- A rocking link that carries two wheels at the right of a rover.
- Datum: its pivot axis; x along the front leg, y along the middle leg, at 90°. Wheel axles at 262 mm on each.
- Pivot: a bearing sleeve, 38 mm outside, is pressed in. The link swings ±38° in a fork with 60 mm between its cheeks.
- Each leg ends 124.6 mm from the pivot in a fork crown: 74 mm wide, with a 25.1 mm groove and two M8 screws at ±20 mm along the leg's axis.
- End stop: a fixed pin in a 12 mm soft sleeve, 28 mm from the pivot, at 165° from x towards y in mid-swing.
- Worst load: 320 N up and 225 N sideways at one tyre's contact, 100 mm below its axle.
- Mud, grit and rain.
- 20 a year.

Sideways force governs, because it bends the link across its thin direction. I mill it from 30 mm 6061 plate and face both sides to 25 mm, +0/−0.1. Rolled 25 mm plate can be several tenths over or under, and the crown's groove leaves only 0.1 mm.

Pockets 22 mm deep, all from one face, leave a 3 mm web and 5 mm edges, so the main milling needs one set-up once the back is faced. At the pocket's inner end the moment is 225 N × 0.297 m = 67 N m. On that channel section it gives about 44 MPa in bending. Even with the twist added, that's well below the alloy's yield.

Near each leg's end the pocket narrows to 24 mm, which leaves metal round the M8 threads. They're tapped 16 mm deep from the end.

The stop works in a curved slot, 12.2 mm wide for the 12 mm sleeve, so no separate bracket is needed. It leaves only 2.9 mm of metal towards the bearing bore and 2.9 mm to the outer edge. Those are the thinnest walls, and the soft sleeve cushions the blow.

CAD program (CadQuery, mm):

```python
"""Right bogie."""

import math
import cadquery as cq


def sin(angle):
    return math.sin(math.radians(angle))


def cos(angle):
    return math.cos(math.radians(angle))


def tan(angle):
    return math.tan(math.radians(angle))


PITCH = {3: 0.5, 4: 0.7, 5: 0.8, 6: 1, 8: 1.25, 12: 1.75, 14: 2, 20: 1.5, 22: 1}
LEG_W, LEG_T, LEG_SCREW = 74, 25, 20
LEG_SEAT = 137
ROCKER_SLOPE = 30
BOGIE_SPREAD = 185
BOGIE_LEG = BOGIE_SPREAD / sin(45)
BOGIE_SWING = 38
STOP_R = 28
STOP_BUSH = 12
SLEEVE_D = 38


def tap(x, screw, depth):
    """Blind threads, drilled three pitches deeper."""
    core, floor = round(screw - PITCH[screw] + 0.01, 1) / 2, depth + 3 * PITCH[screw]
    return (
        cq.Workplane("XY")
        .polyline([
            (x, 0), (x, screw / 2), (x - depth, screw / 2), (x - depth, core),
            (x - floor, core), (x - floor - core / tan(59), 0),
        ])
        .close()
        .revolve(360, (0, 0, 0), (1, 0, 0))
    )


def pocket(x, length, width):
    """A rounded pocket in the front leg, open at the top."""
    return (
        cq.Workplane("XY", origin=(x, 0, LEG_T / 2))
        .rect(length, width)
        .extrude(-(LEG_T - 3))
        .edges("|Z")
        .fillet(9)
    )


def stop_slot():
    width = STOP_BUSH + 0.2
    inner, outer = STOP_R - width / 2, STOP_R + width / 2
    middle = 135 + ROCKER_SLOPE
    start, end = middle - BOGIE_SWING, middle + BOGIE_SWING

    def polar(r, angle):
        return (r * cos(angle), r * sin(angle))

    return (
        cq.Workplane("XY")
        .moveTo(*polar(outer, start))
        .threePointArc(polar(outer, middle), polar(outer, end))
        .tangentArcPoint(polar(inner, end), relative=False)
        .threePointArc(polar(inner, middle), polar(inner, start))
        .tangentArcPoint(polar(outer, start), relative=False)
        .close()
        .extrude(LEG_T, both=True)
    )


BOGIE_END = BOGIE_LEG - LEG_SEAT


def bogie():
    """x runs down the front leg and y down the middle leg; the pockets face the hull."""
    half = LEG_W / 2
    part = (
        cq.Workplane("XY", origin=(0, 0, -LEG_T / 2))
        .polyline([
            (-half, -half), (BOGIE_END, -half), (BOGIE_END, half),
            (half, half), (half, BOGIE_END), (-half, BOGIE_END),
        ])
        .close()
        .extrude(LEG_T)
    )
    part = part.edges("|Z").edges(cq.selectors.NearestToPointSelector((-half, -half, 0))).fillet(half)
    part = part.edges("|Z").edges(cq.selectors.NearestToPointSelector((half, half, 0))).fillet(10)

    pockets = pocket(67, LEG_W - 10, LEG_W - 10).union(pocket(BOGIE_END - 25, 42, 2 * LEG_SCREW - 16))
    thread = tap(BOGIE_END, 8, 16)
    for turn in (0, 90):
        part = part.cut(pockets.rotate((0, 0, 0), (0, 0, 1), turn))
        for s in (-1, 1):
            part = part.cut(thread.translate((0, s * LEG_SCREW, 0)).rotate((0, 0, 0), (0, 0, 1), turn))

    part = part.cut(stop_slot())  # the stop's slot
    return part.faces(">Z").workplane(origin=(0, 0, 0)).cskHole(SLEEVE_D, SLEEVE_D + 2 * 0.5, 90)


result = bogie()
```
